At the butt of a spray gun's handle, a screwed-in fitting guides the spindle that throttles the gun's air. The port has a flat 16 mm face, an M12 x 1 thread 9 mm deep and an 11 mm bore beyond, into whose side the air enters about 17 mm below the face at up to 7 bar; a nylon gasket, 12.2 x 15 x 1 mm, seals the face. The spindle has an M7 x 0.75 thread, then a 5.6 mm shank sealed by a PTFE sleeve 7.6 mm outside and 3.5 mm long, and carries a 9 mm clip that must stop against the fitting 12.5 mm below the face, while its knob comes down to 7 mm above the face. We need 50,000 a year, proof against thinner.

The clip's stop fixes the inner end, so a plain sleeve runs on beyond the M12 thread to 12.5 mm depth. At 10.6 mm it clears the 11 mm bore and ends well before the middle of the air's entry.

The sleeve's end holds the seal in a pocket 7.5 mm across and 3.7 mm deep. The seal is 0.1 mm tight there, and air pressure pushes it onto the pocket's floor. About 1.5 mm of wall remains round it. Above lie a 6.2 mm bore and 8.8 mm of M7 thread.

Outside, a 9/16 inch hexagon takes a spanner and stops 5 mm above the face, 2 mm short of the knob. A 12 mm collar under it centres the gasket and leaves it 0.4 mm to settle. The bush is turned from hexagon brass bar, then chromed.

The part in FreeCAD (millimetres):

```python
"""Airflow bush."""

import math
import FreeCAD as App
import Part
from FreeCAD import Vector

M7_D = 7
M12_D, M12_PITCH = 12, 1
HEX_9_16 = 14.287
RELIEF = 2  # width of the thread's relief
GASKET_T, UNDER_COLLAR = 1, 0.4  # a fitting's gasket, and the room that it has to settle
EDGE = 0.4  # usual chamfer
SPINDLE_D = 5.6
POCKET_D = 7.5
POCKET_L = 3.7
FLOW_HEX = 5
FLOW_STUD = 7.5
FLOW_SLEEVE = 12.5


def turned(*corners):
    """Revolves the half section with these (diameter, z) corners."""
    points = [Vector(d / 2, 0, z) for d, z in corners]
    section = Part.Face(Part.makePolygon(points + points[:1]))
    return section.revolve(Vector(0, 0, 0), Vector(0, 0, 1), 360)


def hexagon(across, z0, z1):
    """A length of hexagon bar with its corners chamfered."""
    drop = 0.05 * across
    radius = across / 2 / math.cos(math.radians(30))
    points = [
        Vector(radius * math.cos(math.radians(a)), radius * math.sin(math.radians(a)), z0)
        for a in range(0, 360, 60)
    ]
    bar = Part.Face(Part.makePolygon(points + points[:1])).extrude(Vector(0, 0, z1 - z0))
    return bar.common(
        turned(
            (0, z0),
            (0.99 * across, z0),
            (1.16 * across, z0 + drop),
            (1.16 * across, z1 - drop),
            (0.99 * across, z1),
            (0, z1),
        )
    )


# A male thread under a collar that centres the gasket, and the sleeve below it
root = M12_D - 1.4 * M12_PITCH
stem = turned(
    (0, GASKET_T),
    (M12_D, GASKET_T),
    (M12_D, UNDER_COLLAR),
    (root, UNDER_COLLAR),
    (root, UNDER_COLLAR - RELIEF),
    (M12_D, UNDER_COLLAR - RELIEF),
    (M12_D, -FLOW_STUD + 0.7 * M12_PITCH),
    (root, -FLOW_STUD),
    (root, -FLOW_SLEEVE + 0.3),
    (root - 2 * 0.3, -FLOW_SLEEVE),
    (0, -FLOW_SLEEVE),
)

# The spindle seal's pocket, from its mouth to its floor
seal_pocket = turned(
    (SPINDLE_D, -FLOW_SLEEVE),
    (POCKET_D + 0.4, -FLOW_SLEEVE),
    (POCKET_D, -FLOW_SLEEVE + EDGE),
    (POCKET_D, -FLOW_SLEEVE + POCKET_L),
    (SPINDLE_D, -FLOW_SLEEVE + POCKET_L),
)

bush = hexagon(HEX_9_16, GASKET_T, FLOW_HEX).fuse(stem)
bush = bush.cut(Part.makeCylinder(M7_D / 2, 8.8, Vector(0, 0, FLOW_HEX - 8.8)))
bush = bush.cut(Part.makeCylinder(6.2 / 2, FLOW_HEX + FLOW_SLEEVE, Vector(0, 0, -FLOW_SLEEVE)))
bush = bush.cut(seal_pocket)

result = bush
Part.show(result)
```
